Design the body of one rising link in a scissor lift that carries a robot's arm. It must serve both as the lower link, which has the carriage, and as the upper one, which has the clips.

- Datum: the middle pivot; x along the link, y across it.
- Pivots at x = −225, 0 and 225. At each, a steel boss 16 mm outside and 40 mm long crosses the link and is fixed in it. It carries the bushes.
- The crossing link has a flat bar on each side. The bars' inner faces are 42.5 mm apart, and each bush has a flange on the boss's end, 18 mm across and 1 mm thick.
- Below the end pivot at x = −225, a sliding carriage has its top 12 mm from the pivot's axis. The link swings from 10 to 45° above it.
- Two cable clips sit on the underside with 2.9 mm tapping screws, at x = −150 and 140, y = 11.
- Worst load: 650 N across the link at an end pivot, held at the middle one.
- Outdoor use; 20 a year.

The load bends the link most at its middle: 650 N x 0.225 m = 146 N m. A closed tube also resists twist, which matters because a single link stands between two bars.

I use stock 40 x 20 x 1.5 mm tube in S235, lying flat. Its 40 mm width equals the bosses' length, so their ends come flush with the sides and can be welded all round. The seams are then dressed flush, because the bushes' flanges reach 1 mm past the bosses and lie over them, with only 0.25 mm to spare at each bar. The boss holes are 16.1 mm. They remove most of the side walls, but the wide top and bottom walls carry the bending. Without counting the boss, the section there sees about 150 MPa against a yield of 235.

The tube is sawn, and its ends are rounded at 11 mm about the end pivots, so they clear the carriage by at least 1 mm at every angle. The clips' screws cut their own threads in two 2.3 mm holes through the lower wall.

The part in build123d (millimetres):

```python
"""Link tube."""

from build123d import *

LINK = 450
LINK_W, LINK_H, LINK_WALL, LINK_END = 40, 20, 1.5, 11
BOSS_D = 16
CLIP_XS = (-150, 140)
CLIP_Y = 11
FORE = Vector(1, 0, 0)
LEFT = Vector(0, 1, 0)
UP = Vector(0, 0, 1)


def at(point, way=UP, across=None):
    """The place whose Z axis points along way."""
    return Location(Plane(point, x_dir=across or (LEFT if abs(Vector(way).X) > 0.9 else FORE), z_dir=way))


def holes(diameter, *places, mouth=None):
    """Through holes at the given places; mouth is the diameter of a countersink."""
    with Locations(*places):
        if mouth:
            CounterSinkHole(diameter / 2, mouth / 2, counter_sink_angle=90)
        else:
            Cylinder(diameter / 2, 4 * LINK, mode=Mode.SUBTRACT)


def blind_holes(diameter, depth, *places):
    """Flat-bottomed holes that go down from their places."""
    with Locations(*places):
        Cylinder(diameter / 2, depth, align=(Align.CENTER, Align.CENTER, Align.MAX), mode=Mode.SUBTRACT)


pivots = (-LINK / 2, 0, LINK / 2)
clips = CLIP_XS
face = -1

with BuildPart() as link:
    with BuildSketch(Plane.YZ):
        RectangleRounded(LINK_W, LINK_H, 2 * LINK_WALL)
        RectangleRounded(LINK_W - 2 * LINK_WALL, LINK_H - 2 * LINK_WALL, LINK_WALL, mode=Mode.SUBTRACT)
    extrude(amount=pivots[-1] + LINK_END, both=True)
    with BuildSketch(Plane.XZ):
        SlotCenterToCenter(2 * pivots[-1], 2 * LINK_END)
    extrude(amount=LINK_W, both=True, mode=Mode.INTERSECT)
    holes(BOSS_D + 0.1, *[at((x, 0, 0), LEFT) for x in pivots])
    blind_holes(2.3, 2 * LINK_WALL, *[at((x, CLIP_Y, face * LINK_H / 2), UP * face) for x in clips])

result = link.part
```
